This is the upright of an electric outboard. It carries the motor pod below, turns to steer, and brings the cables down. Heights are from the propeller's axis; 12 a year.

- Foot: an aluminium flange is welded under it, with its top at 74 mm.
- Bearings: two acetal bushes bored 50.5 mm, between 615 and 826 mm.
- Steering arm: clamped on from 826 to 844 mm. An M10 set screw at 835 mm must lock it positively against 300 N m.
- A cap is bonded in the top at 850 mm. Its plug reaches down inside to 818 mm, past the set screw.
- Inside run two 12 mm cables and one of 5 mm, a bundle 29 mm across. The inside must stay dry.
- Loads: 1,570 N of thrust at the datum, or a ground strike of 1.4 kN 195 mm below it.
- Salt water.

The ground strike governs. At the lower bush it makes 1.4 kN x (615 + 195) mm = 1,134 N m, while thrust makes 966.

The bushes call for a 50 mm round. With a 5 mm wall its section modulus is 7,245 mm³, so the strike gives 157 MPa against about 240 for 6061-T6. A 3 mm wall would see 231 MPa, with nothing in hand. The 40 mm bore takes the cable bundle with room to pull it through.

At the flange the strike leaves 377 N m, or 52 MPa, so the softened metal by the weld is lightly loaded.

The tube is sawn to 776 mm from drawn stock, which is round enough to run in the bushes as it comes. One 10.2 mm hole, through one wall only, lets the set screw key the steering arm. It is drilled after the flange is welded on, so it lines up with the pod.

The model, in CadQuery:

```python
"""Leg, along z; z = 0 lies 770 mm above the propeller's axis. The steering arm's set screw goes through the leg's wall and keys the arm; the cap's plug shuts that hole from inside."""

import cadquery as cq

SWIVEL_Z = (-150, 51)
BUSH_FLANGE = 5
LEG_D, LEG_WALL, LEG_TOP, POD_Z = 50, 5, 80, -770
TILLER_T = 18
DOG_HOLE = 10.2
TILLER_Z = SWIVEL_Z[1] + BUSH_FLANGE
POD_FLAT = 63
LEG_FLANGE_T = 11

LEG_FOOT = POD_Z + POD_FLAT + LEG_FLANGE_T

bore = (
    cq.Workplane("YZ", origin=(0, 0, TILLER_Z + TILLER_T / 2))
    .circle(DOG_HOLE / 2)
    .extrude(LEG_D)
)

result = (
    cq.Workplane("XY", origin=(0, 0, LEG_FOOT))
    .circle(LEG_D / 2)
    .circle(LEG_D / 2 - LEG_WALL)
    .extrude(LEG_TOP - LEG_FOOT)
    .cut(bore)
)
```
